A ring that distributes vacuum to eight heads is screwed onto a turning table. It has no pilot of its own; this part centres it, and must not keep it from seating on its seals.

Heights are from the table's top face:
- Table: a recess 38 across, down to -14, with a 16 mm bore in its floor. Eight screw heads lie just below that floor.
- Ring: a counterbore 38.2 across up to +1, then a 36 mm bore up to +7. Ring and part are fitted as one unit, and must stay together when lifted off.
- The way through the middle stays open, at least 14 mm.
- Speed up to 250 rpm, no outside load, dry air.
- Yearly need: 120.

With no load to carry, the part only has to be round, light and true: 6061-T6, turned from bar in two chuckings.

The upper end is 36.04 across and is pressed 3 mm into the ring's bore from below. That joins the two without screws. The shoulder under it stops in the ring's counterbore. The body below is 37.96 across and slides into the table's recess with 0.04 of play, which centres the ring.

The body ends 13.7 below the table's face, 0.3 above the recess's floor. It can therefore never bottom there, and the ring's own screws press the ring onto its seals. A 1 mm chamfer leads it in.

The bore is 25 across at the top and narrows by a cone to 16, the table's own bore, which removes weight from the thick part. Four M3 threads on a 30 circle open at the top face.

The part in build123d (millimetres):

```python
"""Centre flange, top up. Its z = 0 is its foot, 13.7 below the table's top face; the heights among the constants are the turret's, where that face lies at 104."""

import math
from build123d import *

PITCH = {2: 0.4, 2.5: 0.45, 3: 0.5, 4: 0.7, 5: 0.8, 6: 1, 12: 1.5, 16: 1.5, 18: 1.5}
POINT = 0.3  # height of a drill's point over its diameter
LEAD = 0.5  # lead-in of seats and spigots
MOUTH = 0.3  # chamfer of the edges at the top face; the shoulder's is half of it
PILOT_PLAY = 0.04
PRESS = 0.04
BORE_R = 8
FLANGE_Z, FLANGE_TOP, FLANGE_R, FLANGE_RIM_R, FLANGE_RIM_TOP = 90, 108, 18, 19, 105
FLANGE_FOOT = FLANGE_Z + 0.3  # pressed into the manifold ring, it only pilots in the table, and leaves the ring to seat there
FLANGE_BORE_R, FLANGE_BORE_Z, FLANGE_BOLT_R, FLANGE_BOLTS = 12.5, 96, 15, 4
CUT = Mode.SUBTRACT


def polar(radius, angle, z=0):
    return Vector(radius * math.cos(math.radians(angle)), radius * math.sin(math.radians(angle)), z)


def circle_of(radius, count, z, start=0):
    return [polar(radius, start + 360 * k / count, z) for k in range(count)]


def outline(*corners):
    """Corners (r, z), or (r, z, c) with a chamfer of c, as a list of points."""
    points = []
    for before, (r, z, *size), after in zip(corners[-1:] + corners[:-1], corners, corners[1:] + corners[:1]):
        for other in (before, after) if size else ():
            length = math.hypot(other[0] - r, other[1] - z)
            points.append((r + (other[0] - r) * size[0] / length, z + (other[1] - z) * size[0] / length))
        points += [] if size else [(r, z)]
    return points


def above(level, points):
    return [(r, z - level) for r, z in points]


def half_section(points):
    with BuildSketch(Plane.XZ) as section:
        with BuildLine():
            Polyline(*points, close=True)
        make_face()
    return section.sketch


def cutter(kind, *wall):
    """A round hole that goes down from z = 0; wall: its (diameter, depth) corners."""
    with BuildPart() as hole:
        revolve(half_section([(0, 0), *((d / 2, -depth) for d, depth in wall), *([(0, -wall[-1][1])] if wall[-1][0] else [])]), Axis.Z)
    hole.part.label, hole.part.wall = kind, wall
    return hole.part


def tapped(d, depth, core_depth=None):
    core, end = d - PITCH[d], core_depth or depth + 2 * PITCH[d]
    return cutter("tapped", (d, 0), (d, depth), (core, depth), (core, end), (0, end + POINT * core))


def sink(hole, places):
    """Cuts that hole at each place of the part being built."""
    with Locations(*places):
        add(hole, mode=CUT)


FLANGE_PROFILE = above(FLANGE_FOOT, outline(
    (BORE_R, FLANGE_FOOT, LEAD), (FLANGE_RIM_R - PILOT_PLAY / 2, FLANGE_FOOT, 2 * LEAD), (FLANGE_RIM_R - PILOT_PLAY / 2, FLANGE_RIM_TOP, MOUTH / 2), (FLANGE_R + PRESS / 2, FLANGE_RIM_TOP),
    (FLANGE_R + PRESS / 2, FLANGE_TOP, MOUTH), (FLANGE_BORE_R, FLANGE_TOP, MOUTH), (FLANGE_BORE_R, FLANGE_BORE_Z), (BORE_R, FLANGE_BORE_Z - 3)))

with BuildPart() as flange:
    revolve(half_section(FLANGE_PROFILE), Axis.Z)
    sink(tapped(3, 6), circle_of(FLANGE_BOLT_R, FLANGE_BOLTS, FLANGE_TOP - FLANGE_FOOT))

result = flange.part
```
